This cover closes the underside of a small outdoor servo and keeps puddle water from its board and motor. Depths are down from the joint with the case, x from mid-length, in mm.

- Case: 40.5x20.5, corners R1.6. Its opening has sides at y ±9.05, a flat end at x 19.05, a round end R9.05 about x -10, and R2 posts, blended R2.1, at (17.7, ±7.7).
- Seal: 0.5 cord round the outer edge, squeezed to 0.4.
- Four M2 screws pass at (±17.7, ±7.7); pan heads 3.5x1.3, each over a 2x0.4 O-ring, must not stand proud.
- Lead grommet at x 20.25: neck opening 5.6x2.8, centred 0.1 above the joint. Behind the 1.2 wall its keeper, 7.6 wide and 1.5 thick, reaches 1.6 deep.
- Motor wires hang 1.15 deep; a 0.2 insulating film lies under them.
- Total depth at most 5.
- 5,000 a year.

The keeper sets the depth: it needs a pocket 1.6 mm deep. A 0.9 mm floor under that makes the cover 2.5 mm thick. The insulating film then lies 0.25 mm below the motor wires.

It is milled from 6061-T6. The lip, pocket and outline are cut in one clamping, so the lip sits true to the edge. The lip follows the case opening with 0.03 mm of play, stands 0.5 mm high and is about 1 mm wide. A bay cuts through it behind the lead, where the keeper stands.

Along the outer edge a step 0.5 mm wide and 0.4 mm high takes the cord and squeezes it by a fifth. The screw heads sink into counterbores 1.4 mm deep. A further 0.3 mm holds each O-ring, which leaves 0.8 mm of metal under it. The pocket stays clear of these four corners.

The part in build123d (millimetres):

```python
"""Bottom cover. z runs up from its outer face; the joint with the case, from which the brief counts depths, is at z = 2.5."""

from build123d import *

LENGTH, WIDTH, CORNER = 40.5, 20.5, 1.6
LOWER_JOINT = 2.5
EDGE = 0.3
SEAL_CORD, SEAL_GAP = 0.5, 0.4  # each joint squeezes its cord by a fifth
WALL = 1.2
LIP_WALL = 1
LIP_PLAY = 0.03
LEAD_IN = 0.2
ROOM_R = WIDTH / 2 - WALL
OUTPUT_X = 10
M2_CLEAR = 2.2
CASE_SCREWS = [(x, y) for x in (17.7, -17.7) for y in (7.7, -7.7)]
COUNTERBORE = (3.7, 1.4)
SCREW_GLAND = (3, 0.3)
POST_R = 2
BLEND = 2.1
FLOOR, LOWER_LIP = 0.9, 0.5
LEAD_Z = 2.6
NOTCH = (5.6, 2.8)
KEEPER_BAY = (5, 9.2, 1.1)
ON = (Align.CENTER, Align.CENTER, Align.MIN)


def level(z):
    return Plane.XY.offset(z)


def rim(shape, z):
    """The edges of a shape that lie at height z."""
    return shape.edges().filter_by(lambda e: abs(e.bounding_box().min.Z - z) + abs(e.bounding_box().max.Z - z) < 1e-3)


def near(shape, places, reach):
    """A sketch's corners within reach of the given places."""
    return shape.vertices().filter_by(lambda v: any((Vector(v) - Vector(p)).length < reach for p in places))


def case_outline(inset=0.0):
    with BuildSketch() as outline:
        RectangleRounded(LENGTH - 2 * inset, WIDTH - 2 * inset, CORNER - inset)
    return outline.sketch


def lower_opening(inset=0.0):
    """The middle case's open underside, round at the motor's end; the bottom cover's lip and the board follow it."""
    half, end = ROOM_R - inset, LENGTH / 2 - WALL - inset
    with BuildSketch() as opening:
        with BuildLine():
            Polyline((-OUTPUT_X, -half), (end, -half), (end, half), (-OUTPUT_X, half))
            ThreePointArc((-OUTPUT_X, half), (-OUTPUT_X - half, 0), (-OUTPUT_X, -half))
        make_face()
        with Locations(CASE_SCREWS[:2]):
            Circle(POST_R + inset, mode=Mode.SUBTRACT)
        fillet(near(opening, CASE_SCREWS[:2], POST_R + inset + 0.1), BLEND - inset)
    return opening.sketch


def bottom_pocket():
    """Inside the bottom cover's lip, with a bay for the grommet's keeper."""
    with BuildSketch() as pocket:
        add(lower_opening(LIP_WALL))
        with Locations((LENGTH / 2 - WALL, 0)):
            RectangleRounded(*KEEPER_BAY, align=(Align.MAX, Align.CENTER))
    return pocket.sketch


with BuildPart() as cover:
    extrude(case_outline(), LOWER_JOINT - SEAL_GAP)
    chamfer(rim(cover, 0), EDGE)
    with BuildSketch(level(LOWER_JOINT)):
        add(case_outline(SEAL_CORD))
    extrude(amount=-SEAL_GAP)
    # Lip, pocket, grommet seat and screw holes
    with BuildSketch(level(LOWER_JOINT)):
        add(lower_opening(LIP_PLAY))
    extrude(amount=LOWER_LIP)
    chamfer(rim(cover, LOWER_JOINT + LOWER_LIP), LEAD_IN)
    with BuildSketch(level(FLOOR)):
        add(bottom_pocket())
    extrude(amount=LOWER_JOINT + LOWER_LIP - FLOOR, mode=Mode.SUBTRACT)
    with Locations((LENGTH / 2, 0, LEAD_Z)):
        Box(4 * WALL, *NOTCH, mode=Mode.SUBTRACT)
    with Locations(CASE_SCREWS):
        Cylinder(COUNTERBORE[0] / 2, COUNTERBORE[1], align=ON, mode=Mode.SUBTRACT)
        Cylinder(SCREW_GLAND[0] / 2, COUNTERBORE[1] + SCREW_GLAND[1], align=ON, mode=Mode.SUBTRACT)
        Hole(M2_CLEAR / 2)

result = cover.part
```
